A small robot's plastic track is hinged on pins, which customers push in by hand and finish with pliers. We need 288,000 a year.

Each pin joins two links:

- The bores run in line for 42 mm from the inner edge. One link's are 1.1 mm across, the other's 1.2 mm.
- The last knuckle, from 38.05 to 42 mm, has a 1.1 mm bore and is the only place where the pin may grip. Its mouth is a 45-degree countersink that opens to 1.6 mm at 41.65 mm. On either side of it a link's flap reaches out to 44 mm; the straight track leaves 3.6 mm between the two.
- Bores may lie 0.3 mm out of line while the pin goes in.
- The pin must stay below both edges of the track, which lie at 0 and 44 mm, and must not work out.
- The track pulls with 9.8 N at most.
- Dust, grit and damp storage; no oil.

The pin has to slide through most of its length and hold at one end. I head it cold from 1.0 mm 304 stainless wire, which is fast at this volume and won't rust tight in a 1.1 mm bore.

The leading end tapers to 0.5 mm over 1 mm. That tip enters a 1.1 mm bore even when it lies 0.3 mm out of line. Under the head is a grip 2.5 mm long and 1.15 mm across, with a knurl that stands about 1.3 mm over its crests. It falls wholly inside the outermost knuckle, so the other bores turn freely.

A 1.5 mm head with a tapered underside fits the countersink, so the pin can't go through. Plier jaws 2 to 3 mm wide at the tip go between the flaps but not into the 1.6 mm mouth. They stop on the knuckle with the head flush, 0.2 mm short of its seat, which tells the customer when to stop pressing. Of the grip's 2.5 mm, 2.3 mm are then in the 1.1 mm bore. At 41 mm long, the pin then ends 2 mm inside the track's outer edge and 1 mm inside the inner edge. Pushed home with a 1.5 mm punch, it ends 0.2 mm inside the outer end of the bore and 0.8 mm inside the inner edge. Jaws wider than the gap stop on the flaps, with the head 2 mm out and only 0.3 mm of the grip in the bore. Such a pin can work out, so the customer's instructions must ask for narrow jaws or the punch.

CAD program (CadQuery, mm):

```python
"""Track pin. The pointed shank slides through both links; the knurl under the head bites into the outermost knuckle."""

import cadquery as cq

PIN_D, PIN_L, PIN_TIP_D, PIN_POINT_L = 1.0, 41, 0.5, 1  # the point finds a bore that lies 0.3 out of line
PIN_HEAD_D = 1.5
PIN_HEAD_H = 0.2
PIN_GRIP_D, PIN_GRIP_L = 1.15, 2.5  # the only part that grips; its knurl stands about 1.3 across, and is drawn plain


def pin_profile():
    """(r, z), from the end that goes in first."""
    r, grip, head = PIN_D / 2, PIN_GRIP_D / 2, PIN_HEAD_D / 2
    neck = PIN_L - PIN_HEAD_H - (head - grip)
    return [(0, 0), (PIN_TIP_D / 2, 0), (r, PIN_POINT_L), (r, neck - PIN_GRIP_L - 0.15), (grip, neck - PIN_GRIP_L), (grip, neck), (head, PIN_L - PIN_HEAD_H), (head, PIN_L), (0, PIN_L)]


pin = cq.Workplane("XZ").polyline(pin_profile()).close().revolve(360, (0, 0), (0, 1))

result = pin
```
